- Rear body of an oil motor: takes both hoses and houses the valve. Datum: its front face, on a flat plate.
- Valve disc: 63.92 mm across, z = 0 to 14, with port A's oil round its rim.
- Sliding plate behind it: 60 mm across to z = 21, 48.42 to 28, 27.42 to 47; O-rings at z = 25.4 and 44. Port B's oil goes behind the 48.42 step. A 25 mm spring, 1.1 mm high, sits behind z = 47.
- A 5 mm pin, 14 long, at 29.4 mm radius below the axis stops the plate turning; 6 mm of it must stand out.
- Two G1/2 hoses from above, with 27 mm hexagons.
- Two check valves open at the front face, 5.5 mm either side of centre and 36.3 up; each needs a way to one port.
- Four M10 x 160 screws on a 104 circle, tips 113 mm ahead of the datum.
- 230 bar at either port; 66 mm of length; 8,000 a year.

The valve's disc and plate are round and enter from the front, so I step the bores down that way: 64 mm to z = 22, 48.5 to 40.5 and 27.5 to 48.1. Lead-ins at the two smaller bores protect the O-rings. Ductile iron holds the pressure, and sand casting gives the block, the port pad and the 72 mm rear boss in one piece. The screw seats are at 160 - 113 = 47 mm.

The ports stand 32 mm apart and 10 mm staggered, so two 27 mm hexagons clear each other. Port A's 12 mm passage drops into a 71 mm gallery round the disc. Port B's goes deeper and further back, behind the step. The gallery sweeps 310° and stops short of port B, since a full ring would leave only 0.6 mm to its check passage.

Shallow ducts in the front face and 2.5 mm holes join the check valves to the ports. The pin is pressed 8 mm into the first shoulder. Its hole leaves a thin wall to the 48.5 mm bore: 2.65 mm, and 2.05 mm at the lead-in.

The model, in FreeCAD:

```python
"""Valve housing."""

import FreeCAD as App
import Part
from FreeCAD import Vector
from math import atan2, cos, degrees, radians, sin, sqrt, tan

HOUSING_L, PLATE_T, GEAR_W, CHANNEL_T, VALVE_L = 45, 28, 55, 15, 66
Z_GEAR = HOUSING_L + PLATE_T
Z_CHANNEL = Z_GEAR + GEAR_W
Z_VALVE = Z_CHANNEL + CHANNEL_T
REAR_HALF = 50
SIDE_R = 260
CORNER_R = 15
CAST_R = 3
DRAFT = 1
TIE_CIRCLE = 104
TIE_L = 160
TIE_HOLE = 10.2
TIE_ENGAGED = 15
DISC_D = 64
DISC_T = 14
STEP_D = 48.5
HUB_D = 27.5
BALANCE_L = 33
PIN_D = 5
PIN_R = 29.4
PIN_DEPTH = 8
GALLERY_D, GALLERY_SPAN, Z_FLOOR, Z_INNER_FLOOR = 71, (4, 20), 22, 40.5
GALLERY_END_R, GALLERY_ARC = 16, (93, 310)  # start and sweep: it stops short of port B and its check passage
SPRING_D = 25
SPRING_H = 1.1
Z_BOTTOM = DISC_T + BALANCE_L + SPRING_H
BLOCK_L = TIE_L - TIE_ENGAGED - (Z_VALVE - HOUSING_L)
BOSS_D, TIE_SEAT_D, TIE_SEAT_DEPTH = 72, 26, 2
PAD_Y, PAD_HALF, PAD_FOOT, PORT_X = 54, 31.5, 10, 16
PORTS = [(-PORT_X, 21), (PORT_X, 31)]  # x and z of A and B; oil into A turns the shaft clockwise, seen from the front
PORT_D = 20.96
PORT_CORE = 19
PORT_SINK = 21.5
PORT_TAPPED = 18
PORT_DRILLED = 20.8
PASSAGE_D, PASSAGES = 12, [(-PORT_X, 18, 27), (PORT_X, 34, 43)]  # x, z and depth
BALL_Y = 36.3
CHECK_D, CHECK_X, CHECK_Y, CHECK_SHORT = 2.5, 14, 34.6, 6
DUCT_W, DUCT_DEPTH, DUCT_X = 2.6, 2, 7.8
UP = Vector(0, 0, 1)
TIES = (45, 135, 225, 315)
VALVE_BORE = [
    (DISC_D / 2 + 0.3, 0), (DISC_D / 2, 0.5), (DISC_D / 2, Z_FLOOR),
    (STEP_D / 2 + 0.6, Z_FLOOR), (STEP_D / 2, Z_FLOOR + 1.5), (STEP_D / 2, Z_INNER_FLOOR),
    (HUB_D / 2 + 0.6, Z_INNER_FLOOR), (HUB_D / 2, Z_INNER_FLOOR + 1.5), (HUB_D / 2, Z_BOTTOM - 0.6),
    (SPRING_D / 2 + 0.2, Z_BOTTOM - 0.6), (SPRING_D / 2 + 0.2, Z_BOTTOM)]


def polar(r, angle):
    return Vector(r * cos(radians(angle)), r * sin(radians(angle)), 0)


def arc(r, center, start, sweep):
    points = [center + polar(r, start + sweep * k) for k in (0, 0.5, 1)]
    return Part.Arc(*points).toShape()


def turned(points):
    """A solid of revolution about z from the r and z of its half section."""
    corners = [Vector(r, 0, z) for r, z in points]
    face = Part.Face(Part.makePolygon(corners + corners[:1]))
    return face.revolve(Vector(0, 0, 0), UP, 360)


def point_length(d, angle=140):
    return d / 2 / tan(radians(angle / 2))


def drilled(d, depth, angle=140):
    """A blind hole down from z = 0 that ends in the drill's point."""
    return turned([(0, 0), (d / 2, 0), (d / 2, -depth), (0, -depth - point_length(d, angle))])


def placed(shape, position, angle, spin=0):
    """The shape spun about its own z to set its seam, tilted about x and moved to its position."""
    rotation = App.Rotation(Vector(1, 0, 0), angle) * App.Rotation(UP, spin)
    return shape.transformed(App.Placement(position, rotation).toMatrix())


def drafted_block(half, parting):
    """A square with bulging sides and round corners that narrows from its parting to z = 0."""
    inset = parting * tan(radians(DRAFT))
    side_offset = SIDE_R - half
    corner = (sqrt(2 * (SIDE_R - CORNER_R) ** 2 - side_offset ** 2) - side_offset) / 2
    swing = degrees(atan2(corner, side_offset + corner))
    outline = []  # radius, centre, start and sweep of each arc
    for angle in range(0, 360, 90):
        outline.append((SIDE_R, polar(side_offset, angle + 180), angle - swing, 2 * swing))
        outline.append((CORNER_R, polar(corner * sqrt(2), angle + 45), angle + swing, 90 - 2 * swing))
    rise = Vector(0, 0, parting)
    faces = [
        Part.Face(Part.Wire([arc(r - inset, center, start, sweep) for r, center, start, sweep in outline])),
        Part.Face(Part.Wire([arc(r, center + rise, start, sweep) for r, center, start, sweep in outline]))]
    for r, center, start, sweep in outline:
        side = Part.makeLine(center + polar(r - inset, start), center + rise + polar(r, start))
        faces.append(side.revolve(center, UP, sweep))
    return Part.Solid(Part.Shell(faces))


def drafted_pad(parting):
    """The faced port pad with its 45 degree flanks; its foot lies inside the block."""
    lean = parting * tan(radians(DRAFT)) * sqrt(2)
    top = PAD_HALF - lean
    points = [(-PAD_FOOT, PAD_Y - PAD_FOOT), (top + PAD_FOOT, PAD_Y - PAD_FOOT), (top, PAD_Y), (-PAD_FOOT, PAD_Y)]
    corners = [Vector(x, y, 0) for x, y in points]
    half = Part.Face(Part.makePolygon(corners + corners[:1])).extrude(Vector(lean, 0, parting))
    return half.fuse(half.mirror(Vector(0, 0, 0), Vector(1, 0, 0))).removeSplitter()


def valve_body():
    """The valve housing's block with its rear boss and the faced port pad."""
    parting = BLOCK_L + TIE_SEAT_DEPTH
    boss_l = VALVE_L - parting
    boss = Part.makeCone(BOSS_D / 2, BOSS_D / 2 - boss_l * tan(radians(5)), boss_l, Vector(0, 0, parting))
    body = drafted_block(REAR_HALF, parting).fuse(drafted_pad(parting)).removeSplitter()
    body = body.fuse(boss).removeSplitter()
    # the foot and the rim of the boss
    rings = [e for e in body.Edges if type(e.Curve) is Part.Circle and len(e.Vertexes) == 1]
    return body.makeFillet(CAST_R, rings)


def gallery():
    center = Vector(0, 0, GALLERY_SPAN[0])
    start, sweep = GALLERY_ARC
    end = start + sweep
    end_offset = GALLERY_D / 2 - GALLERY_END_R
    first_center, last_center = center + polar(end_offset, start), center + polar(end_offset, end)
    outline = [
        Part.makeLine(center, first_center + polar(GALLERY_END_R, start - 54)),
        arc(GALLERY_END_R, first_center, start - 54, 54),
        arc(GALLERY_D / 2, center, start, sweep),
        arc(GALLERY_END_R, last_center, end, 54),
        Part.makeLine(last_center + polar(GALLERY_END_R, end + 54), center)]
    return Part.Face(Part.Wire(outline)).extrude(Vector(0, 0, GALLERY_SPAN[1] - GALLERY_SPAN[0]))


def slot(a, b, width, depth):
    """A slot up from z = 0 with the centres of its round ends at a and b."""
    along = (b - a).normalize() * (width / 2)
    across = Vector(-along.y, along.x, 0)
    outline = [
        Part.LineSegment(a - across, b - across),
        Part.Arc(b - across, b + along, b + across),
        Part.LineSegment(b + across, a + across),
        Part.Arc(a + across, a - along, a - across)]
    return Part.Face(Part.Wire([curve.toShape() for curve in outline])).extrude(Vector(0, 0, depth))


housing = valve_body()
housing = housing.cut(turned([(0, 0), *VALVE_BORE, (0, Z_BOTTOM)]))
housing = housing.cut(gallery())

tie_hole = Part.makeCylinder(TIE_HOLE / 2, BLOCK_L + TIE_SEAT_DEPTH, Vector(TIE_CIRCLE / 2, 0, 0))
tie_seat = Part.makeCylinder(TIE_SEAT_D / 2, TIE_SEAT_DEPTH, Vector(TIE_CIRCLE / 2, 0, BLOCK_L))
for angle in TIES:
    housing = housing.cut(tie_hole.rotated(Vector(0, 0, 0), UP, angle))
    housing = housing.cut(tie_seat.rotated(Vector(0, 0, 0), UP, angle))
housing = housing.cut(placed(drilled(PIN_D, PIN_DEPTH), Vector(0, -PIN_R, Z_FLOOR), 180))

port = turned([
    (0, 0), (PORT_SINK / 2, 0), (PORT_D / 2, -(PORT_SINK - PORT_D) / 2), (PORT_D / 2, -PORT_TAPPED),
    (PORT_CORE / 2, -PORT_TAPPED), (PORT_CORE / 2, -PORT_DRILLED),
    (0, -PORT_DRILLED - point_length(PORT_CORE))])
for (x, z), (_, passage_z, depth) in zip(PORTS, PASSAGES):
    side = x / PORT_X
    housing = housing.cut(placed(port, Vector(x, PAD_Y, z), -90, 90 + 45 * side))
    housing = housing.cut(placed(drilled(PASSAGE_D, depth), Vector(x, PAD_Y, passage_z), -90, 90 + 90 * side))
    check = Vector(side * CHECK_X, CHECK_Y, 0)
    housing = housing.cut(Part.makeCylinder(CHECK_D / 2, z - CHECK_SHORT, check))
    housing = housing.cut(slot(Vector(side * DUCT_X, BALL_Y, 0), check, DUCT_W, DUCT_DEPTH))

result = housing
Part.show(result)
```
